On each side of a robot's wrist, a cap holds the bearing of the tilt axis and keeps the gear oil in. Datum: the wrist's outer face Z 0, outward +Z.

- Wrist: bore 78, with an O-ring recess 82.4 × 1.2 at its mouth; two M5 threads, opposite each other on a 92 circle, for button-head screws M5 × 12 (heads 2.75 high); round face 107 across.
- Tapered bearing cup: 37 outside, 9 wide, Z −8 to +1, with a 0.5 mm shim behind it that sets the preload.
- Worm wheel turning inside, up to Z −9; its 20 mm journal ends at Z +1.
- Radial load 7.1 kN when the wrist is stopped hard.
- The cap must come off for service, although it grips the cup.
- Screw heads must not stand out: the arm reaches close to bumpers. IP65. 80 a year.

The bearing's place depends on the cap's spigot, so I turn spigot and cup seat in one chucking, from 6061-T6, and the rim in a second.

The seat is 36.99, for a light press, and its floor at Z 1.5 leaves room for the shim. Its hub is 46 across and ends at Z −8, 1 mm short of the wheel. At 7.1 kN the cup presses the seat with 7,100 / (37 × 9) = 21 MPa.

The 3.5 mm spigot is less generous. Past the O-ring recess and the chamfers only about 1.3 mm of it bears, at 7,100 / (78 × 1.3) = 70 MPa. The aluminium stands that, but I would not shorten it.

The rim is 7 mm thick. Two pockets 4 mm deep sink the screw heads, with 3 mm left under them. A field 1 mm deep is milled in the outer face. Under the rim runs a rebate 1.2 high and 2.5 wide, where a lever can lift the cap off its bearing.

The part in FreeCAD (millimetres):

```python
"""Side cap."""

import math
import FreeCAD as App
import Part
from FreeCAD import Vector

SHIM = 0.5
SLIP = 0.04
RING_PRESS = 0.01
LEAD_IN = 0.5
CLEAR = {2.5: 2.9, 3: 3.4, 4: 4.5, 5: 5.5, 6: 6.6, 8: 9, 10: 11}
BEARINGS = {"7000": (10, 26, 16), "6801": (12, 21, 5), "6901": (12, 24, 6), "6902": (15, 28, 7), "6003": (17, 35, 10),
            "6004": (20, 42, 12), "7005": (25, 47, 12), "32904": (20, 37, 12)}  # the first is a matched pair, drawn as one
CUP_WIDTH = 9
FORK_SIDE = 64
WHEEL_ROOM = 78
SIDE_CAP_D = 106
SIDE_CAP_THICK = 7
SIDE_CAP_CIRCLE = 92
JOURNAL = (53, 65)


def rod(d, z0, z1, at=(0, 0)):
    return Part.makeCylinder(d / 2, z1 - z0, Vector(*at, z0))


def spun(points):
    """The solid of a turned outline (radius, z)."""
    wire = Part.makePolygon([Vector(r, 0, z) for r, z in points + points[:1]])
    return Part.Face(wire).revolve(Vector(0, 0, 0), Vector(0, 0, 1), 360)


def broken(points, size=LEAD_IN):
    """A turned outline with a chamfer on each square outside corner."""
    turn = math.copysign(1, sum(a[0] * b[1] - b[0] * a[1] for a, b in zip(points, points[1:] + points[:1])))
    out = []
    for a, b, c in zip(points[-1:] + points, points, points[1:] + points[:1]):
        u, v = Vector(*a, 0) - Vector(*b, 0), Vector(*c, 0) - Vector(*b, 0)
        if b[0] > 0 and abs(u.dot(v)) < 1e-6 and v.cross(u).z * turn > 0 and min(u.Length, v.Length) > 2.3 * size:
            out += [(b[0] + w.x * size / w.Length, b[1] + w.y * size / w.Length) for w in (u, v)]
        else:
            out.append(b)
    return out


SIDE_CAP_SPIGOT, SIDE_CAP_NOTCH, SIDE_CAP_DISH = 3.5, 19, 1
PRY_R, PRY_GAP = SIDE_CAP_D / 2 - 2.5, 1.2  # a rebate under the rim, to lever the cap off its bearing
SIDE_CAP_FLOOR, SIDE_CAP_HUB = JOURNAL[1] + SHIM - FORK_SIDE, JOURNAL[1] - CUP_WIDTH - FORK_SIDE  # the shim on this floor sets the preload of the tilt axis's bearing
SIDE_CAP = broken([(0, SIDE_CAP_FLOOR + 1), (16, SIDE_CAP_FLOOR + 1), (16, SIDE_CAP_FLOOR), *(((BEARINGS["32904"][1] - RING_PRESS) / 2, y) for y in (SIDE_CAP_FLOOR, SIDE_CAP_HUB)),
                   (23, SIDE_CAP_HUB), (23, -SIDE_CAP_SPIGOT), ((WHEEL_ROOM - SLIP) / 2, -SIDE_CAP_SPIGOT), ((WHEEL_ROOM - SLIP) / 2, 0), (PRY_R, 0), (PRY_R, PRY_GAP), (SIDE_CAP_D / 2, PRY_GAP),
                   (SIDE_CAP_D / 2, SIDE_CAP_THICK - 3.5), (SIDE_CAP_D / 2 - 1, SIDE_CAP_THICK - 1.2), (SIDE_CAP_D / 2 - 3.5, SIDE_CAP_THICK), (0, SIDE_CAP_THICK)])
SIDE_CAP_SCREWS = [(SIDE_CAP_CIRCLE / 2, 0), (-SIDE_CAP_CIRCLE / 2, 0)]


def side_cap_dish():
    """The sunk field inside the rim, which swings round both screws."""
    field, island, corner = SIDE_CAP_D / 2 - 9, SIDE_CAP_NOTCH / 2 + 5, 6
    screw = SIDE_CAP_CIRCLE / 2
    z = SIDE_CAP_THICK - SIDE_CAP_DISH

    # centre of the corner arc that touches the field's edge and the island round the screw
    x = ((field - corner) ** 2 + screw ** 2 - (island + corner) ** 2) / (2 * screw)
    y = math.sqrt((field - corner) ** 2 - x ** 2)
    centre = Vector(x, y, 0)
    out = Vector(x, y, 0).normalize()
    across = (Vector(screw, 0, 0) - centre).normalize()
    a = centre + out * corner
    m = centre + (out + across).normalize() * corner
    b = centre + across * corner

    def at(p, sx, sy):
        return Vector(sx * p.x, sy * p.y, z)

    # ends and middles of the arcs, in order round the field
    points = [at(b, 1, 1), at(m, 1, 1), at(a, 1, 1), Vector(0, field, z),
              at(a, -1, 1), at(m, -1, 1), at(b, -1, 1), Vector(island - screw, 0, z),
              at(b, -1, -1), at(m, -1, -1), at(a, -1, -1), Vector(0, -field, z),
              at(a, 1, -1), at(m, 1, -1), at(b, 1, -1), Vector(screw - island, 0, z),
              at(b, 1, 1)]
    wire = Part.Wire([Part.Arc(*points[i:i + 3]).toShape() for i in range(0, len(points) - 1, 2)])
    return Part.Face(wire).extrude(Vector(0, 0, SIDE_CAP_DISH))


cap = spun(SIDE_CAP).cut(side_cap_dish())
for p in SIDE_CAP_SCREWS:
    cap = cap.cut(rod(SIDE_CAP_NOTCH, SIDE_CAP_THICK - 4, SIDE_CAP_THICK, p))
    cap = cap.cut(rod(CLEAR[5], 0, 3, p))

result = cap.removeSplitter()
Part.show(result)
```
